When its lock is released, a prosthetic finger has to straighten by itself. That is this spring's job, at the middle joint: at least 40 N mm with the joint straight, and more as it closes through 92.5°. Life is 250,000 closings, in sweat and soapy water. We need 1,500 a year.

Datum: the joint's axis, x to the fingertip, z to the back of the finger, joint straight.

- The joint's axle is 4.1 mm in diameter up to 3.7 mm either side of the middle, then widens evenly to 4.9 mm at 4.6 mm.
- The pocket is 8.8 mm wide along the axle. Its rear wall, at x = -5.3, belongs to the inner phalanx, and you may push on it.
- The outer phalanx has a wall at x = 5.1 that you may push on.
- A link's eye, 3.5 mm in diameter, sits at x = 4.66, z = 1.51, in the middle of the width. Don't touch it.

Torque in a small pocket suggests a torsion spring round the axle, and square wire makes the most of the room: 0.8 mm square, with its corners rounded, is about 1.6 times as stiff as 0.8 mm round. Stainless spring steel stands the washing.

A coil centred on the axle would run into the link's eye. Its centre is therefore moved 1 mm back and 0.2 mm toward the palm. With a mean radius of 3.7 mm it then clears the eye by 0.06 mm and the narrow part of the axle by 0.2 mm. The 0.06 mm is less than a wound coil's usual tolerance, so the outside diameter as fitted may be 8.2 mm at most. That alone doesn't keep the coil off the eye, as nothing centres it: with the joint closed, the rear wall pushes on the leg 3.1 mm from the coil's centre, and drives the coil forward with 101 / 3.1 = 33 N. The inner phalanx has a round wall in front of the coil, 4.3 mm from the coil's centre as drawn, but the eye is only 4.16 mm away and is met first. So the spring as drawn will touch the eye. That front wall must come in to 4.1 mm on both sides of the link, to stop the coil 0.06 mm short of the eye. Closing shrinks the coil by 0.11 mm in radius: that leaves 0.1 mm at the narrow part of the axle, and the end turn by the front leg rubs lightly where the axle widens.

About 9.4 turns at 0.81 mm pitch take 8.4 mm of the 8.8 mm width; another turn wouldn't fit. The wire is 219 mm long in the coil, and its corners are rounded by 0.12 mm, so the rate is 193,000 × 0.0324 / 219 = 28.6 N mm per radian. Fitted with 95° of wind-up, the coil holds about 47 N mm straight. As it lies off the joint's axis, closing winds it by about 107° more, not 92.5°, to 101 N mm. The front leg presses farther from the joint's axis than from the coil's, so the joint gets about 50 N mm straight and 120 N mm closed, at roughly 1,300 MPa in the wire. Its life at that stress must be tested.

The legs are straight: the one on the rear wall is 3.4 mm long, the one on the front wall 6 mm.

The model, in CadQuery:

```python
"""Return spring, drawn as fitted, with the joint straight.

The origin is the coil's centre, which lies at x = -1, z = -0.2 from the joint's axis.
The spring is made with 95° less wind-up than drawn: free, it has 9.16 turns of 3.81 mm mean radius.
"""

import math
import cadquery as cq


def polar(radius, angle, centre=(0, 0)):
    return (centre[0] + radius * math.cos(math.radians(angle)), centre[1] + radius * math.sin(math.radians(angle)))


COIL = (-1, -0.2)
COIL_R = 3.7
COIL_PITCH = 0.81
COIL_TURNS = 9
COIL_WIRE, WIRE_CORNER, SPRING_ROOM = 0.8, 0.12, 4.3  # square wire, which stores more in the same room
NEAR_LEG, FAR_LEG = 3.4, 6
MIDDLE_ROOM = 5.1


def spring_legs():
    """For each leg: the angle at which it leaves the coil, its length and its y. The near one bears on the proximal phalanx, the far one on the middle."""
    def leaves(wall, leg):
        return math.degrees(math.acos(wall / math.hypot(COIL_R + COIL_WIRE / 2, leg)) - math.atan2(leg, COIL_R + COIL_WIRE / 2))
    near, far = 180 - abs(leaves(SPRING_ROOM, NEAR_LEG)), abs(leaves(MIDDLE_ROOM - COIL[0], FAR_LEG))
    half = (COIL_TURNS + (near - far) / 360) * COIL_PITCH / 2
    return (near, NEAR_LEG, -half), (far, FAR_LEG, half)


(near, _, y0), (_, _, y1) = spring_legs()
x, z = polar(1, near)
coil = cq.Wire.makeHelix(COIL_PITCH, y1 - y0, COIL_R).moved(
    cq.Location(cq.Plane(origin=(0, y0, 0), xDir=(x, 0, z), normal=(0, 1, 0)))
)
wire = cq.Sketch().rect(COIL_WIRE, COIL_WIRE).vertices().fillet(WIRE_CORNER).reset()

turns = (
    cq.Workplane(cq.Plane(origin=coil.positionAt(0), xDir=(x, 0, z), normal=coil.tangentAt(0)))
    .placeSketch(wire)
    .sweep(cq.Workplane(obj=coil), isFrenet=True)
)

spring = turns
for t, leg in ((0, -NEAR_LEG), (1, FAR_LEG)):
    end = turns.faces("%PLANE").faces(cq.selectors.NearestToPointSelector(coil.positionAt(t).toTuple())) if False else min(
        turns.faces("%PLANE").vals(), key=lambda face: (face.Center() - coil.positionAt(t)).Length
    )
    spring = spring.union(cq.Workplane(obj=cq.Solid.extrudeLinear(end, coil.tangentAt(t) * leg)))

result = spring
```
